Between the embossed film and the switch board of a pump's keypad, a layer must hold the film at the right height and bond the two together. Both are 226 × 68 mm with 3 mm corners; positions are from their middle. The film's keys rise 0.85 mm and must rest 0.15 mm clear of switches whose tops stand 1.7 mm above the board. There are twelve 12.5 mm keys (x 68, 84, 100; y ±7, ±21), five of 11.5 mm (at -74.5, 6.5, and 16.5 mm beside and 13 mm above and below it) and three of 14.5 × 8 mm (x -95, -74.5, -54; y -20.5), which should all feel alike. A 91 × 50 mm pane with 1 mm corners sits at x 7, and 2.8 mm lamps at (-105.5, 23.5) and at x -104, -83.5 and -63, y -17. Yearly need: 1,000.

The height follows from the switches: 1.7 mm plus 0.15 mm of clearance, less the keys' 0.85 mm rise, is 1 mm. PET sheet with adhesive on both faces, 1 mm thick in all, spaces and bonds in one piece.

The openings are larger than the keys, so that some film stays free to flex. Round keys get 0.25 mm all round, which makes holes of 13 and 12 mm. The narrow keys would be stiffer, so their slots are 10.4 mm wide and leave 1.2 mm along each side.

That leaves webs of only 1 mm between round keys that lie above each other. They are too fine for a steel-rule die, so the sheet is cut by laser.

The pane's opening has 0.2 mm of gap on every side. The lamps' holes are 3 mm, 0.1 mm clear all round.

The model, in CadQuery:

```python
"""Key spacer."""

import cadquery as cq

EDGE = 0.4  # half of it is added to a lamp's diameter for its hole
PANEL_W = 226
PANEL_H = 68
PANEL_R = 3
KEY_SPACER_T = 1
KEY_RIM, RUN_KEY_RIM = 0.25, 1.2  # free film round a key, and along the narrow run keys, so that all feel alike
NUMBER_D, ARROW_D, RUN_KEY_W, RUN_KEY_H = 12.5, 11.5, 14.5, 8
NUMBER_X, NUMBER_STEP_X, NUMBER_STEP_Y = 84, 16, 14
ENTER_X, ENTER_Y, ARROW_STEP_X, ARROW_STEP_Y = -74.5, 6.5, 16.5, 13
RUN_Y, RUN_STEP = -20.5, 20.5
NUMBER_KEYS = [(NUMBER_X + (i - 1) * NUMBER_STEP_X, (1.5 - j) * NUMBER_STEP_Y) for j in range(4) for i in range(3)]
ARROW_KEYS = [(ENTER_X + i * ARROW_STEP_X, ENTER_Y + j * ARROW_STEP_Y) for i, j in ((0, 1), (-1, 0), (0, 0), (1, 0), (0, -1))]
RUN_KEYS = [(ENTER_X + i * RUN_STEP, RUN_Y) for i in (-1, 0, 1)]  # stop, pause, start
LAMP_D = 2.8
LAMP_SHIFT = (-9, 3.5)
LAMPS = [(-105.5, 23.5), *((x + LAMP_SHIFT[0], y + LAMP_SHIFT[1]) for x, y in RUN_KEYS)]  # power, stop, pause, run
WINDOW_X, WINDOW_W, WINDOW_H, WINDOW_R = 7, 87, 46, 1
PANE_LEDGE = 2
PANE_GAP = 0.2


def pane_outline(out=0):
    return (
        cq.Sketch()
        .rect(WINDOW_W + 2 * (PANE_LEDGE + out), WINDOW_H + 2 * (PANE_LEDGE + out))
        .vertices()
        .fillet(WINDOW_R + out)
        .reset()
    )


pane = cq.Workplane("XY", origin=(WINDOW_X, 0, 0)).placeSketch(pane_outline(PANE_GAP)).extrude(KEY_SPACER_T)

spacer = (
    cq.Workplane("XY")
    .box(PANEL_W, PANEL_H, KEY_SPACER_T, centered=(True, True, False))
    .edges("|Z")
    .fillet(PANEL_R)
    .cut(pane)
    .faces(">Z")
    .workplane(origin=(0, 0, 0))
    .pushPoints(NUMBER_KEYS)
    .hole(NUMBER_D + 2 * KEY_RIM)
    .pushPoints(ARROW_KEYS)
    .hole(ARROW_D + 2 * KEY_RIM)
    .pushPoints(LAMPS)
    .hole(LAMP_D + EDGE / 2)
    .pushPoints(RUN_KEYS)
    .slot2D(RUN_KEY_W + KEY_RIM, RUN_KEY_H + 2 * RUN_KEY_RIM)
    .cutThruAll()
)

result = spacer
```
